400,000 of these a year will carry the propellers of a toy drone. Zero is the bottom face of the lower bush, and up is positive.

Two oil-filled bronze bushes of 1.5 mm bore lie at 0 to 2.5 and 6.2 to 8.7. The shaft is passed up through both. Then a plastic gear with a 1.15 mm bore, 3.2 long, is pressed on with its lower face at 8.8. Above it, from 12.0 to 15.6, a propeller is pushed on by hand; three lands in its bore lie on a 1.13 mm circle. Below the lower bush the housing is open to 3.3 mm across.

The shaft turns at up to 11,000 rpm with 3.2 mN m, and lifts with 0.32 N. Pulling off a propeller takes about 20 N. End play should be 0.2 mm in all. Nothing may need fitting from below once the shaft is in.

Assembly from below allows a fixed head, so the shaft needs no clip. The head, 2.4 across and 0.6 thick, bears under the lower bush and takes both the thrust and the 20 N pull.

At this volume wire is cold headed: one blow upsets the head and reduces the end, where turning would waste bar as thick as the head. Stainless 304 needs no plating, which would upset the running fit.

The journal is ground to 1.46, for 0.04 of play in the bushes. It runs from -0.1 to a square shoulder at 8.8. The gear stops there, 0.1 above the upper bush, so the end play is 0.2.

The end is 1.2 across, an interference for both gear and propeller. That leaves room for a knurl rolled up to 1.3, which still passes the bushes. Shear there is 16 x 3.2 / (π x 1.2³) = 9 MPa. A 0.25 chamfer leads the bores on.

The model, in build123d:

```python
"""Propeller shaft."""

from functools import cache
from build123d import *

BUSH_BORE = 1.5
BUSH_L = 2.5
BUSH_PLAY = 0.04
END_PLAY = 0.2
SHAFT_D, SHAFT_TOP, SHAFT_HEAD_D, SHAFT_HEAD_H = BUSH_BORE - BUSH_PLAY, 37.3, 2.4, 0.6
SHAFT_END_D = 1.2  # the knurl under the gear rises to 1.3 and still passes the bushes
LOWER_BUSH_Z, UPPER_BUSH_Z = 21.5, 27.7
GEAR_Z = UPPER_BUSH_Z + BUSH_L + END_PLAY / 2
UP = (Align.CENTER, Align.CENTER, Align.MIN)
SHAFT_Z = LOWER_BUSH_Z - END_PLAY / 2


@cache
def make_propeller_shaft():
    """Drawn with the lower bush's bottom face at z = 21.5, not at 0.

    Its head takes the thrust under the lower bush. The gear is pressed over a knurl down to the ground shoulder, which sets the end play.
    The knurl lies within the gear's length only, clear of the propeller, and isn't drawn.
    """
    with BuildPart() as shaft:
        with Locations((0, 0, SHAFT_Z - SHAFT_HEAD_H)):
            Cylinder(SHAFT_HEAD_D / 2, SHAFT_HEAD_H, align=UP)
        with Locations((0, 0, SHAFT_Z)):
            Cylinder(SHAFT_D / 2, GEAR_Z - SHAFT_Z, align=UP)
        with Locations((0, 0, GEAR_Z)):
            Cylinder(SHAFT_END_D / 2, SHAFT_TOP - GEAR_Z, align=UP)
        chamfer(shaft.edges().group_by(Axis.Z)[-1], 0.25)
        fillet(shaft.edges().group_by(Axis.Z)[0], 0.2)
    return shaft.part


result = make_propeller_shaft()
```
